The elbow of a microscope arm has a friction brake in a radial bore: pad, disc springs, then this part. It sets the springs, and a hand lever works through it to lock the joint.

All distances are measured outwards from the shaft's surface.

- The bore is threaded M16 x 1.5 in aluminium. Its mouth lies at 15.5 mm in the middle and 14.3 mm at the sides, because the housing is round.
- The springs, 14 mm outside and 7.2 mm inside, must be held at 10 mm, where they push with 2,400 N.
- The lever's M8 stud runs along the bore's axis. Its point, 6 mm across and 6 mm long, passes through the springs to the pad and adds up to 3,400 N. Its hub comes in to 30 mm.
- The setting is made once, with a spanner, and must stay.
- Indoor use, wiped with disinfectant.
- 100 a year.

A standard screw plug has its hexagon socket just where the lever's stud must pass. So this one is turned as a threaded sleeve, M16 x 1.5 outside and M8 right through. The lever then pushes on the pad and reacts on the plug, without changing the spring setting. The plug's inner face is flat only from 9 to 15 mm across, so the springs must meet it with their 14 mm outer edge, not the 7.2 mm inner one.

It is 10 mm long and stands from 10 to 20 mm, well clear of the lever's hub. The outer end carries two flats, 13 mm apart and 4 mm high, which stay outside the housing for a spanner.

At least 3.8 mm of thread engages in the aluminium. Half of π x 16 x 3.8 is 95 mm², so 5,800 N gives 61 MPa in shear. The M8 thread uses nearly the full length. Free-cutting steel suits two threads on one axis; zinc plating protects it, and thread locker keeps the setting.

The part in build123d (millimetres):

```python
"""Lock plug. Sets the elbow's drag. The lock lever runs through it and the springs, and presses the pad home.
z = 0 is the plug's inner end, 10 mm from the shaft's surface; z runs outwards."""

from build123d import *

CUT = Mode.SUBTRACT
EDGE = 0.5
LEVER_STUD = 8
HERE = Location()


def both(size, middle=0):
    return (middle - size, middle + size)


def slab(x, y, z, r=0, axis="z", mode=Mode.ADD):
    """A block, its edges along the axis rounded. Each size is (from, to), or a width about the middle."""
    spans = [s if isinstance(s, tuple) else both(s / 2) for s in (x, y, z)]
    k = "xyz".index(axis)
    u, v, w = spans[(k + 1) % 3], spans[(k + 2) % 3], spans[k]
    plane = (Plane.YZ, Plane.ZX, Plane.XY)[k].offset(w[0])
    with BuildSketch(plane) as outline:
        with Locations((sum(u) / 2, sum(v) / 2)):
            RectangleRounded(u[1] - u[0], v[1] - v[0], r) if r else Rectangle(u[1] - u[0], v[1] - v[0])
    extrude(outline.sketch, w[1] - w[0], dir=plane.z_dir, mode=mode)


def outline_of(points, plane=Plane.XY):
    """A closed outline through (u, v) or (u, v, corner radius)."""
    face = Face(Wire.make_polygon([p[:2] for p in points]))
    for u, v, r in (p for p in points if len(p) > 2):
        face = face.fillet_2d(r, [face.vertices().sort_by_distance((u, v, 0))[0]])
    return face.moved(plane.location)


def spun(profile, places=(HERE,), mode=Mode.ADD):
    """A body of revolution from (diameter, z) or (diameter, z, corner radius), at each place."""
    body = Solid.revolve(outline_of([(p[0] / 2, *p[1:]) for p in profile], Plane.XZ), 360, Axis.Z)
    add([body.moved(place) for place in places], mode=mode)


def stepped(steps, bore=0, edge=EDGE):
    """A turned body from steps (diameter, from, to), every outside corner chamfered."""
    profile = []
    for k, (d, z0, z1) in enumerate(steps):
        free = [not 0 <= n < len(steps) or steps[n][0] < d - 2 * edge - 0.1 for n in (k - 1, k + 1)]
        profile += [(d - 2 * edge, z0), (d, z0 + edge)] if free[0] and edge else [(d, z0)]
        profile += [(d, z1 - edge), (d - 2 * edge, z1)] if free[1] and edge else [(d, z1)]
    low, high = steps[0][1], steps[-1][2]
    inside = [(bore + 2 * edge, high), (bore, high - edge), (bore, low + edge), (bore + 2 * edge, low)] if bore and edge else [(bore, high), (bore, low)]
    spun(profile + inside)


DRAG_PLUG = 16
LOCK_PLUG_L = 10
LOCK_PLUG_FLATS = (13, 4)

flats, high = LOCK_PLUG_FLATS
with BuildPart() as plug:
    stepped([(DRAG_PLUG, 0, LOCK_PLUG_L)], LEVER_STUD)
    for y in ((-DRAG_PLUG, -flats / 2), (flats / 2, DRAG_PLUG)):
        slab(DRAG_PLUG, y, (LOCK_PLUG_L - high, LOCK_PLUG_L), mode=CUT)

result = plug.part
```
